This is the thumb rest on the input lever of a wearable toy hand. Two identical pieces are stacked to make it, and the wearer's thumb presses down on their top edges.

- The lever's end is 12 mm high and 7 mm thick. The pieces slide onto it, square across the lever, up to a shoulder.
- From the shoulder to the band that retains them there is 6 mm for the pair.
- Thumbs are up to 19 mm wide and press with 15 N, or 50 N in abuse, shared by the pair.
- The pressed edge should stand clear of the lever's own top edge, which is 8.5 mm above its middle at the shoulder.
- Skin contact for long play sessions, ages 10 and up.
- It must come off again by hand.

With two in each hand, 40,000 are needed a year.

The pair has 6 mm of room along the lever, so each piece is 3 mm plywood. Laser cutting gives outline and slot at once. Stacked, they offer the thumb an edge 6 mm thick; a single 3 mm edge would press twice as hard on the skin. But the laser leaves that edge charred and square, which is not fit for long skin contact. So before assembly the whole outline is sanded until it leaves no black on a white cloth, and its long edges are rounded by 0.5 mm. Both faces are rounded alike, so that the two pieces stay identical. Of the pair's 6 mm, 4 mm stays flat, with a groove 1 mm wide and 0.5 mm deep where they meet.

The piece is 21.5 mm wide, for a 19 mm thumb, and 22 mm high. The pressed edge is 13 mm above the lever's middle, so it stands 4.5 mm above the lever's shoulder. Its two corners are rounded by 9 and 3 mm, and the lower ones by 2 mm.

The slot is 7.4 x 12.2 mm. The lever's end is a stack of three sheets, each up to 0.1 mm over, so at worst it is 7.3 mm thick and would jam by 0.1 mm in a slot with only 0.2 mm of play. The wider slot leaves 0.1 mm even then. At the nominal size it leaves 0.4 mm, and the piece can rock by a little under 2 degrees. The slot sits off centre, so the paddle reaches 12 mm past it on one side and 2.1 mm on the other. In abuse the long side takes 25 N per piece. Over 12 mm, on a section 22 mm deep less the slot, that gives only about 2 MPa.

CAD program (FreeCAD, mm):

```python
"""Paddle, seen along the lever: y is up from the lever's middle; x = 0 is the middle of the rod beside the lever, 5.7 from the lever's middle."""

import FreeCAD as App
import Part
from FreeCAD import Vector

THIN, THICK = 2, 3  # thin-ply birch, sorted to 0.1
PLAY = 0.2  # tab in slot
STACK_SPARE = 0.2  # further play across the lever's end, whose three sheets can be 0.3 over together
ROD_PLAY = 0.7  # gap between the lever and the rod that it pulls
PADDLE_NECK = 12
PADDLE = [(-11.5, -9, 2), (10, -9, 2), (10, 13, 9), (-11.5, 13, 3)]
EDGE_ROUND = 0.5  # long edges of the outline, which is sanded free of char for the skin


def outline(corners):
    points = [Vector(c[0], c[1], 0) for c in corners]
    plate = Part.Face(Part.makePolygon(points + points[:1])).extrude(Vector(0, 0, THICK))
    for x, y, radius in (c for c in corners if len(c) == 3):
        middle = Vector(x, y, THICK / 2)
        corner = min(plate.Edges, key=lambda e: e.CenterOfMass.distanceToPoint(middle))
        plate = plate.makeFillet(radius, [corner])
    return plate


OUTER_FACE = -THICK / 2 - ROD_PLAY  # the two faces of the lever, from the middle of the rod
INNER_FACE = OUTER_FACE - THICK - 2 * THIN


def slot(plate, x, y, wide, high):
    """Cuts the slot for a tab out of the plate."""
    wide, high = wide + PLAY, high + PLAY
    return plate.cut(Part.makeBox(wide, high, THICK, Vector(x - wide / 2, y - high / 2, 0)))


part = outline(PADDLE)
long_edges = [e for e in part.Edges if abs(e.CenterOfMass.z - THICK / 2) > THICK / 4]
part = part.makeFillet(EDGE_ROUND, long_edges)
part = slot(part, (OUTER_FACE + INNER_FACE) / 2, 0, OUTER_FACE - INNER_FACE + STACK_SPARE, PADDLE_NECK)

result = part
Part.show(result)
```
